Mechanics secure a raised lift by swinging up two props with one hand lever. This shaft carries the props and links them to the lever.

Positions are along the shaft, from the vehicle's centre:

- Prop hubs: 20 mm thick, centred at +280 and -280 mm, bore 25 mm.
- Lever hub: 15 mm thick, centred at -617.5 mm, bore 25 mm.
- Fixed bushes: bore 26 mm, from 290.5 to 360 mm on both sides.
- A closed panel stands at +360 mm.
- Each hub is held by an 8 mm cross pin. The lever's pin lies at 90° to the props' pins.
- Each prop can push across the shaft with 10.3 kN.
- It turns 20° by hand, a few times a month.
- One per vehicle, 24 a year.

Each prop hub sits right beside its bush, so the load bends the shaft over only 10.5 mm: 10.3 kN x 10.5 mm = 108 N m. On a 25 mm shaft that is about 75 MPa at the props' pin holes, which C45 carries easily.

The slow, rare movement needs no hardened or ground journal. Bright bar to h9, just under 25 mm, slides into the hubs and turns in the 26 mm bushes as it comes. It is sawn to 983 mm. One end is flush with the lever's outer face at -625 mm. The other stops at +358 mm, 2 mm short of the panel.

Three 8 mm holes are reamed straight through for the cross pins. The two for the props are parallel, so both props rise together. The third is turned by 90° to suit the lever. There are no shoulders: the pins fix every hub along the shaft.

CAD program (build123d, mm):

```python
"""Prop shaft."""

from build123d import *

GIRDER, GIRDER_X = (60, 100, 6), 330
PROP_X = 270
PROP_T = 20
PROP_SHAFT_D = 25
LEVER_X = 610
LEVER_T = 15
PANEL_X = GIRDER_X + GIRDER[0] / 2
RUN = 0.05
X, Y, Z = Vector(1, 0, 0), Vector(0, 1, 0), Vector(0, 0, 1)
UP = (Align.CENTER, Align.CENTER, Align.MIN)


def at(x=0, y=0, z=0, up=Z, along=None):
    """A place whose z axis points up and whose x axis points along."""
    if along is None:
        along = Y if abs(up.X) > 0.99 else X
    return Plane((x, y, z), along, up).location


def drill(d, depth, places):
    """Holes from the faces at places."""
    with Locations(*places):
        Hole(d / 2, depth)


def disc(d, z0, z1, points=((0, 0),), mode=Mode.ADD):
    with Locations(*[(x, y, z0) for x, y in points]):
        Cylinder(d / 2, z1 - z0, align=UP, mode=mode)


DOWEL_D = 8
PROP_PIN_XS = (PROP_X + PROP_T / 2, -PROP_X - PROP_T / 2)
PROP_SHAFT_XS = (-LEVER_X - LEVER_T, PANEL_X - 2)

with BuildPart() as shaft:
    disc(PROP_SHAFT_D - RUN, *PROP_SHAFT_XS)
    drill(DOWEL_D, PROP_SHAFT_D, [at(0, PROP_SHAFT_D / 2, x, Y) for x in PROP_PIN_XS])
    drill(DOWEL_D, PROP_SHAFT_D, [at(PROP_SHAFT_D / 2, 0, -LEVER_X - LEVER_T / 2, X)])

result = shaft.part
```
